An aluminium arm tube, 19.05 mm outside with a 2.4 mm wall, stands in a blind bore of its pivot block and has to be drawn home by an M6 screw. The screw comes through the floor of that bore, along the tube's axis, and reaches 13.4 mm into the tube. Your part gives it something to pull on.

Tightening pulls with about 4 kN. In service the arm hangs with up to 100 N on it and swings many times an hour. The part may not stand out of the tube's end, because the tube must seat on the bore's floor. The tube's wall can't be drilled or deformed here. We use 100 a year.

With the tube's wall untouchable, the pull has to go through glue, so the part is a plain turned plug with plenty of surface. It is 14.15 mm in diameter in a 14.25 bore, which leaves 0.05 all round for the glue. At 20 mm long, less a chamfer of 0.5 at each end, the bond has pi x 14.15 x 19 = 845 mm2, and the screw's 4 kN puts 4.7 MPa on it. The arm's own 100 N hardly counts.

The M6 thread goes right through, so the screw can't bottom, and all of its 13.4 mm find thread. Chamfers of 0.5 at both ends help the plug in without scraping off the glue, and either end can go first.

6061 matches the tube, so both expand alike. The plug is turned, tapped and parted off from bar, and left without a coating so that the glue holds on bare metal.

The model, in CadQuery:

```python
"""Tube plug."""

import cadquery as cq

TUBE_D = 19.05
TUBE_WALL = 2.4
PLUG_L = 20

PLUG_D = TUBE_D - 2 * TUBE_WALL - 0.1

plug = (
    cq.Workplane("XY")
    .circle(PLUG_D / 2)
    .extrude(PLUG_L)
    .faces("<Z or >Z")
    .edges()
    .chamfer(0.5)
    .cut(cq.Workplane("XY").circle(6 / 2).extrude(PLUG_L))  # M6
)

result = plug
```
